Outer shell of a toy robot's right shin. Datum: the ankle axis and the leg's middle plane; "deep" means outward from that plane.
- Foot: a tower with its outer face 16 mm deep, a 1.8 mm wall and an 8.2 mm bore on the ankle axis. It swings 12 degrees each way. It reaches 26 mm ahead and 7 mm up, and has a window for the boss that enters the front socket. A 21.2 mm round recess surrounds the bore.
- Thigh: a knee block 12.5 mm deep, from 45 mm up; a 22 mm knee disc, 18.5 mm ahead and 51 mm up; a tongue 9 mm deep with a 5.2 mm hole, 18.5 mm ahead and 36.5 mm up.
- Inner shell: 4.8 mm sockets at the axis (floor 3 mm deep), 19 mm ahead and 6 mm up (floor 1 mm inside the plane), and 14.3 mm behind and 22 mm up (floor in the plane), each with a clearance hole.
- A moving link, 1 to 5 mm deep, passes 4 to 16 mm ahead.
- 35 N on the ankle bearing.
- Glossy red; 100,000 a year.

Bearing, knee seat and armour can all be one ABS moulding, drawn straight outward, with walls of 1.8 mm.

At the ankle a journal of 8 mm runs in the tower's wall. 35 N on 8 × 1.8 mm is 2.4 MPa, little enough for ABS on an ankle that only rocks. A rib beside it stops 0.15 mm short of the tower's face and limits side play. Outside, a 19 mm disc covers the joint and turns freely in the recess.

The journal is cored from the disc's face, by a 5 mm hole that ends 12 mm deep and leaves it a wall of 1.6 mm. With only the screw's 1.8 mm pilot hole to core it, run to 19 mm deep, 4.6 mm of solid ABS would lie behind the disc's glossy face and sink it. The pilot hole ends 10 mm deep, just past the screw's tip at 9.5 mm, and the 7.6 mm sleeve round the screw boss starts there too. The 5 mm hole shows, in the middle of the disc's slot. 35 N, 6.7 mm from the disc's wall, bend the hollow journal at about 5 MPa, which ABS bears easily.

The front and rear screw bosses would sink the face in the same way: pilot holes 16 mm long would leave 6.5 and 2.8 mm of solid ABS behind it. So they run on to 19.5 and 16.8 mm deep, which leaves 2 mm, close to the wall's own 1.8 mm.

The knee doesn't move, so its seat follows block and disc with 0.15 mm to spare on the block. Its sides lean 3 degrees, because the mould shuts off there. A 5 mm post enters the tongue's hole and a rib backs the tongue. Three bosses reach into the inner shell's sockets and take tapping screws from that side, out of sight. A cross rib 14 mm above the ankle stiffens the calf; it starts 8 mm deep, clear of the link.

CAD program (build123d, mm):

```python
"""Right shin outer.

u runs backward from the ankle axis, and v up from the floor, 41 mm below that axis.
h is the depth outward from the leg's middle plane, here called the parting. The last line mirrors the part, so that outward becomes -Z.
"""

import math
from dataclasses import dataclass
from functools import cache
from build123d import *

WALL = 1.8
DRAFT = 1.2  # degrees, on shells
RIB_DRAFT = 0.6  # degrees, on bosses, ribs and bores
SHUT_OFF = 3  # degrees, where steel shuts on steel
CORNER_R, ROOT_R = WALL / 2, WALL / 4  # inside corners between walls, and at the roots of ribs and bosses
GAP = 0.15  # between shells that hold each other
GLUE = 0.05  # cement line
LINE_W, LINE_DEPTH = 0.6, 0.3  # panel lines
ANKLE_Z = 41
FOOT_X, LEG_X = 40, 37  # parting planes of foot and leg
KNEE = (-18.5, 92)
OUTER, INNER = 1, -1


@dataclass(frozen=True, eq=False)
class Block:
    """A drafted lump of a shell. It stands on the parting plane inside its outline, and is trimmed by all that follows."""

    outline: list  # corners (u, v)
    height: object  # a number, or three points (u, v, h) of a slanted crown
    bevel: object = None  # (inward, downward) round the crown, or {edge: (inward, downward)}
    facets: tuple = ()  # three points each
    balls: tuple = ()  # (centre, radius)
    drums: tuple = ()  # (point, direction, radius)
    crowns: tuple = ()  # rows of points on a flowing face
    base: float = 0
    hollow: bool = True
    draft: float = DRAFT


def rectangle(u0, u1, v0, v1):
    return [(u0, v0), (u1, v0), (u1, v1), (u0, v1)]


TOWER_H = 13
ANKLE_R, ANKLE_H = 10, 22.2
SHIN_LEAN = (3.9, -0.047)  # the leg splays: the middle of its shape lies this far outside the parting, at v = 0 and for each mm of v
CALF = Block([(-28, 40), (-11, 36.3), (4, 36.5), (12, 44), (13.5, 70), (10.5, 84), (5, 97), (-4, 97), (-29.5, 89)],
             [(0, 89, 16), (-20, 89, 16), (0, 40, 20.5)], {3: (6, 5), 4: (7, 6), 5: (5, 5), 8: (8, 8)})
SPUR = Block([(-3, 62), (3, 45), (10, 43), (24, 45.5), (24.5, 55), (22.5, 66), (10, 74), (3, 72.5)], [(0, 45, 21.2), (0, 70, 19), (22, 45, 18.5)],
             {0: (1, 1), 2: (2, 2), 3: (3, 4), 4: (4, 4), 5: (4, 4), 6: (2, 2), 7: (1, 1)})
SPUR_DOME, SPUR_DOME_R, SPUR_LINE = (13, 54, 11.6), 8.6, [(12, 46.5), (21, 48.3)]
SHIN = [CALF,
        Block([(-29.6, 44), (-20, 44), (-20, 71), (-30.6, 71)], 9.5, {3: (1.8, 2.5)}, hollow=False),  # front rib
        Block([(-35.3, 89), (-33.2, 73), (-29.5, 69), (-20, 68), (-20, 89)], [(-30, 89, 15.4), (-20, 89, 15.9), (-30, 70, 16.6)], {0: (2, 2), 1: (2, 3), 2: (1, 3)}),  # knee pad
        Block([(-37.5, 43.5), (-33, 40.7), (-20, 38), (-20, 41.5), (-29, 46), (-37, 46)], 20.3, {3: (1, 1), 4: (1, 1)},
              facets=([(-37.5, 43.5, 11.5), (-37.5, 46, 11.2), (-30, 43.5, 19.3)],), hollow=False),  # lip
        SPUR,
        Block([(-3, 90), (5, 90), (5, 100), (-3, 100)], 14.6, {1: (2, 2), 2: (1, 1)}, hollow=False)]  # cuff behind the knee
CALF_VENT = [(-6, 63), (-2, 68), (-1, 82), (-4, 80), (-13, 74)]
SHIN_LINES = [[(-4, 94), (1, 84), (2, 75)], [(-19, 66), (-13, 60), (-11.5, 48)], [(-23, 67), (-22.3, 55), (-23, 46)]]
SHIN_RIB, SHIN_MOUTH = 55, [(-40, 28), (11, 28), (11, 42.6), (8.5, 44), (-40, 44)]  # the mouth takes the ankle tower
KNEE_R = 11
KNEE_BLOCKS = [Block([(-33, 86), (0.5, 86), (2.5, 114), (-18, 114), (-33, 97)], 12.5, {4: (2.5, 3)}, draft=SHUT_OFF),  # it leans as its seat in the shin does
               Block([(-25, 72), (-1, 72), (-1, 92), (-25, 92)], 9),  # tongue in the shin
               Block(rectangle(-33.9, -32, 90.5, 93.5), 9, (0.6, 0.6), hollow=False)]  # band across the knee
PILOT_R, CLEAR_R, WELL_R, BOSS_R, WELL_BOSS_R, WELL_FLOOR, SPIGOT = 0.9, 1.25, 2.55, 2.3, 3.8, 1.5, 1
SHIN_SCREWS = [(0, ANKLE_Z, LEG_X - FOOT_X), (-19, 47, SPIGOT), (14.3, 63, 0)]
PILOT_ENDS = (10, 19.5, 16.8)  # how deep their pilot holes run: just past the ankle screw's tip, and to 2 mm behind the face
JOURNAL_R, TONGUE_POST = 4, (-18.5, 77.5)
CORE_R, CORE_END = 2.5, 12  # the hole that cores the journal from the disc's face, so that the face doesn't sink


def convex(planes):
    """The solid behind all planes (outward normal, distance from the origin)."""
    faces = []
    for normal, distance in planes:
        plane = Plane(normal * distance, z_dir=normal)
        corners = [plane.origin + plane.x_dir * u + plane.y_dir * v for u, v in rectangle(-900, 900, -900, 900)]
        corners = [tuple(c) for c in corners]
        for other, limit in planes:
            if other is not normal and corners:
                nx, ny, nz = other
                over = [nx * x + ny * y + nz * z - limit for x, y, z in corners]
                kept = []
                for a, b, p, q in zip(corners, corners[1:] + corners[:1], over, over[1:] + over[:1]):
                    kept += [a] * (p <= 0) + ([tuple(s + (t - s) * p / (p - q) for s, t in zip(a, b))] if p * q < 0 else [])
                corners = kept
        corners = [a for a, b in zip(corners, corners[1:] + corners[:1]) if math.dist(a, b) > 1e-5]
        if len(corners) > 2:
            faces.append(Face(Wire.make_polygon(corners)))
    return Solid(Shell(faces))


def outward(outline):
    """The outward normal of each edge of an outline."""
    edges = list(zip(outline, outline[1:] + outline[:1]))
    way = math.copysign(1, sum(a[0] * b[1] - a[1] * b[0] for a, b in edges))
    return [Vector(b[1] - a[1], a[0] - b[0]).normalized() * way for a, b in edges]


def grown(outline, by):
    normals = outward(outline)
    return [tuple(Vector(corner) + (a + b) * (by / (1 + a.dot(b))))[:2] for corner, a, b in zip(outline, normals[-1:] + normals[:-1], normals)]


def tan(degrees):
    return math.tan(math.radians(degrees))


def flowing(points, wall, reach=-90):
    """All that lies under a smooth face through rows of points, moved in by wall; with a positive reach, all that lies over it."""
    face = Face.make_surface_from_array_of_points(points, tol=0.02, min_deg=3, max_deg=3)
    if wall:
        steps = [k / 12 for k in range(13)]
        way = wall * math.copysign(1, face.normal_at(0.5, 0.5).Z)
        face = Face.make_surface_from_array_of_points([[face.position_at(s, t) - face.normal_at(s, t) * way for t in steps] for s in steps], tol=0.02, min_deg=3, max_deg=3)
    return Solid.extrude(face, (0, 0, reach))


def rod(start, way, length, radius):
    """A round bar; its seam lies at the bottom."""
    way = Vector(way).normalized()
    return Solid.make_cylinder(radius, length, Plane(start, z_dir=way, x_dir=(0, 0, -1) if abs(way.Z) < 1e-9 else None))


@cache
def lump(block, wall=0, lean=(0, 0)):
    """The solid of a block. With wall: the room inside it, which runs 1 past the parting; a negative wall gives room round it."""
    def facet(points):
        a, b, c = (Vector(u, v, h + lean[0] + lean[1] * v) for u, v, h in points)
        normal = (b - a).cross(c - a).normalized()
        normal = normal * math.copysign(1, normal.Z)
        return normal, normal.dot(a) - wall

    crown = block.height if isinstance(block.height, list) else [(u, v, block.height) for u, v in ((0, 0), (1, 0), (0, 1))]
    up = (Vector(crown[1]) - Vector(crown[0])).cross(Vector(crown[2]) - Vector(crown[0]))
    on_crown = lambda p, down: (p.X, p.Y, up.dot(Vector(crown[0]) - p) / up.Z - down)
    planes = [facet(crown), *map(facet, block.facets), (Vector(0, 0, -1), bool(wall) - block.base)]
    for k, out in enumerate(outward(block.outline)):
        a, b = Vector(block.outline[k]), Vector(block.outline[(k + 1) % len(block.outline)])
        normal = (out + Vector(0, 0, tan(block.draft))).normalized()
        planes.append((normal, normal.dot(a + Vector(0, 0, block.base)) - wall))
        if bevel := block.bevel.get(k) if isinstance(block.bevel, dict) else block.bevel:
            planes.append(facet([on_crown(a, bevel[1]), on_crown(b, bevel[1]), on_crown(a - out * bevel[0], 0)]))
    solid = convex(planes)
    for centre, radius in block.balls:
        solid &= Solid.make_sphere(radius - wall, Plane(centre, x_dir=(0, 0, -1), z_dir=(0, 1, 0)))
    for point, way, radius in block.drums:
        solid &= cone(point[:2], radius - wall, -2, 60, -DRAFT) if way[2] else rod(Vector(point) - Vector(way) * 300, way, 600, radius - wall)
    for points in block.crowns:
        solid -= flowing(points, wall, 90)
    return solid


def form(blocks, wall=0, lean=(0, 0)):
    return [lump(block, wall, lean) for block in blocks if block.hollow or wall <= 0]


def rooms(blocks, lean=(0, 0)):
    """The rooms inside the hollow blocks, with their corners rounded."""
    return [core.solid().offset_3d(None, CORNER_R) for core in form(blocks, WALL + CORNER_R, lean)]


def cone(at, radius, h0, h1, draft=0):
    """A round feature from h0, where it has the radius, to h1; it widens on the way by the draft."""
    plane, length = Plane((*at, h0), x_dir=(0, -1, 0), z_dir=(0, 0, h1 - h0)), abs(h1 - h0)
    return Solid.make_cone(radius, radius + length * tan(draft), length, plane) if draft else Solid.make_cylinder(radius, length, plane)


def prism(outline, h0, h1, draft=0):
    """An outline drawn from h0 to h1; it widens on the way by the draft."""
    low, high = ([(u, v, h) for u, v in corners] for corners, h in ((outline, h0), (grown(outline, abs(h1 - h0) * tan(draft)), h1)))
    sides = [[low[k - 1], low[k], high[k], high[k - 1]] for k in range(len(low))]
    return Solid(Shell([Face(Wire.make_polygon(corners)) for corners in (low, high, *sides)]))


def sunk(block, outline, depth, lean=(0, 0)):
    """What a shallow panel takes out of a block's face."""
    return prism(outline, 2, 60, RIB_DRAFT) - lump(block, depth, lean)


def panel_line(block, points, lean=(0, 0), start=2, proud=0):
    ways = [(Vector(b) - Vector(a)).normalized() for a, b in zip(points, points[1:])]
    sides = [Vector(-(a + b).Y, (a + b).X) * (LINE_W / 2 / (1 + a.dot(b))) for a, b in zip(ways[:1] + ways, ways + ways[-1:])]
    strip = [tuple(Vector(p) + side * way)[:2] for way in (1, -1) for p, side in list(zip(points, sides))[::way]]
    return prism(strip, start, 60) - lump(block, LINE_DEPTH - proud, lean)


def fused(solids):
    first, *rest = solids
    return first.fuse(*rest) if rest else first


def rib(u0, u1, v0, v1, tip=0):
    return prism(rectangle(min(u0, u1), max(u0, u1), v0, v1), tip, tip + 50, RIB_DRAFT)


def web(blocks, outline, tip, lean=(0, 0)):
    """A rib on that outline, whose roots are rounded into the walls of the blocks."""
    solid = prism(grown(outline, 2 * ROOT_R), tip, tip + 50, RIB_DRAFT)
    for corner, out in zip(outline, outward(outline)):
        flank = Plane(Vector(*corner, tip) + out * ROOT_R, z_dir=out - Vector(0, 0, tan(RIB_DRAFT)))
        for core in form(blocks, WALL + ROOT_R - 0.02, lean):
            if beside := core.solid().split(flank):
                solid -= beside.offset_3d(None, ROOT_R)
    return solid


def rooted(block, feature):
    """A boss or rib, with the patch of the block's wall that its root is rounded into."""
    box = feature.bounding_box()
    tip = max(box.min.Z, 0)
    wall = prism(grown(rectangle(box.min.X, box.max.X, box.min.Y, box.max.Y), 1.5), tip, tip + 70) - lump(block, WALL - 0.02)
    whole = (wall + feature).solid()
    return whole.fillet(ROOT_R, [edge for edge in new_edges(wall, feature, combined=whole) if edge.center().Z > tip + 0.01])


def rounded(room, end, radius):
    """A room whose lower (0) or upper (-1) end meets its sides in a radius."""
    return room.solid().fillet(radius, room.faces().sort_by(Axis.Z)[end].edges())


def round_room(at, radius, height, corner=CORNER_R):
    """The room inside a drum that stands on the parting plane."""
    return rounded(cone(at, radius, -1, height, -DRAFT), -1, corner)


def notch(outline, height, draft=RIB_DRAFT):
    """An opening in the rim, formed by the core; the outline is that of its far end."""
    return prism(outline, height, -1, draft)


def tube(at, radius, bore, tip, depth=16, root=None):
    """A boss from its tip to the wall, cored from the tip. root: the block whose wall it is rounded into."""
    boss = cone(at, radius, tip, tip + 50, RIB_DRAFT)
    return (rooted(root, boss) if root else boss) - cone(at, bore, tip, tip + depth, -RIB_DRAFT)


def screw_bosses(screws, wells, journal=False):
    """The bosses of one half. With journal, the first pair is also the pin of a joint."""
    if wells:
        return [cone((u, v), WELL_BOSS_R, joint - SPIGOT, 60, RIB_DRAFT) - cone((u, v), BOSS_R + 0.1, joint - SPIGOT, joint) for u, v, joint in screws]
    bosses = [tube((u, v), BOSS_R, PILOT_R, -joint, end + joint) for (u, v, joint), end in zip(screws, PILOT_ENDS)]
    if journal:
        u, v, _ = screws[0]
        bosses[0] += cone((u, v), WELL_BOSS_R, PILOT_ENDS[0], 60, RIB_DRAFT) - cone((u, v), BOSS_R - 0.5, -20, 60)
    return bosses


def screw_wells(screws, more=0):
    return [cone((u, v), WELL_R + more, joint + WELL_FLOOR - more, 60, RIB_DRAFT) for u, v, joint in screws]


def screw_holes(screws):
    return [*screw_wells(screws), *(cone((u, v), CLEAR_R, joint - SPIGOT, joint + WELL_FLOOR + 1) for u, v, joint in screws)]


def hollow_out(room, features=()):
    """Takes the room out of the part being built, and leaves bosses and ribs standing in it, also where they reach past the parting."""
    room = fused(room)
    add(room.cut(*features) if features else room, mode=Mode.SUBTRACT)
    if tall := [feature for feature in features if feature.bounding_box().min.Z < -1e-3]:
        beyond = Solid.make_box(400, 600, 60, Plane((-200, -200, -60)))
        add([solid for feature in tall for solid in (feature & beyond).solids()])


def cut(tools):
    add([solid for tool in tools for solid in tool.solids()], mode=Mode.SUBTRACT)


ANKLE = (0, ANKLE_Z)


def shin_lean(side):
    return side * SHIN_LEAN[0], side * SHIN_LEAN[1]


def tower_face(side):
    return TOWER_H + side * (FOOT_X - LEG_X)


def shin_form(side, wall=0):
    return [*form(SHIN, wall, shin_lean(side)), cone(ANKLE, ANKLE_R - wall, -bool(wall), ANKLE_H + 2 * side - wall - 0.6 * bool(wall), -DRAFT)]


def shin_openings(side):
    """The seat of the knee, and the mouth for the ankle tower."""
    return [lump(KNEE_BLOCKS[0], -GAP), cone(KNEE, KNEE_R - GAP, 17.5, -1, SHUT_OFF), notch(SHIN_MOUTH, tower_face(side) + 0.4, SHUT_OFF)]


@cache
def shin_half(side):
    lean, disc = shin_lean(side), ANKLE_H + 2 * side
    land, (u, v) = tower_face(side) - WALL - 0.3, TONGUE_POST
    journal = fused([cone(ANKLE, JOURNAL_R - 0.02, land, 60, RIB_DRAFT), cone(ANKLE, JOURNAL_R - 0.02, land, land - 0.8, -15), rib(-0.7, 0.7, ANKLE_Z - 7, ANKLE_Z + 7, tower_face(side) + 0.15)]) - cone(ANKLE, 3, 0, 80)
    shoulder = rib(u - 4.5, u + 4.5, v - 0.6, v + 0.6, KNEE_BLOCKS[1].height + GLUE) - cone(TONGUE_POST, 2, 0, 80)  # the thigh's tongue lies on it
    inside = [*screw_bosses(SHIN_SCREWS, side == INNER, journal=True), journal, tube(TONGUE_POST, 2.5, 1.2, 6), shoulder, web(SHIN, rectangle(-40, 30, SHIN_RIB - 0.6, SHIN_RIB + 0.6), 8, lean)]
    with BuildPart() as half:
        add([*shin_form(side), Solid.make_sphere(SPUR_DOME_R, Plane(Vector(SPUR_DOME) + Vector(0, 0, lean[0] + lean[1] * SPUR_DOME[1]), x_dir=(0, 0, -1), z_dir=(0, 1, 0)))])
        cut([sunk(CALF, CALF_VENT, 0.7, lean), panel_line(SPUR, SPUR_LINE, lean), *(panel_line(CALF, line, lean) for line in SHIN_LINES), cone(ANKLE, ANKLE_R - 2.8, disc - 0.6, disc + 1)])
        if side == OUTER:
            cut([prism(rectangle(-6.5, 6.5, ANKLE_Z - LINE_W / 2, ANKLE_Z + LINE_W / 2), disc - 0.6 - LINE_DEPTH, disc), cone(ANKLE, CORE_R, disc + 1, CORE_END, -RIB_DRAFT)])
        hollow_out([*rooms(SHIN, lean), round_room(ANKLE, ANKLE_R - WALL, disc - 0.6 - WALL), *shin_openings(side)], inside)
        if side == INNER:
            cut(screw_holes(SHIN_SCREWS))
    return half.part


part = shin_half(OUTER)

result = mirror(part, Plane.XY)
```
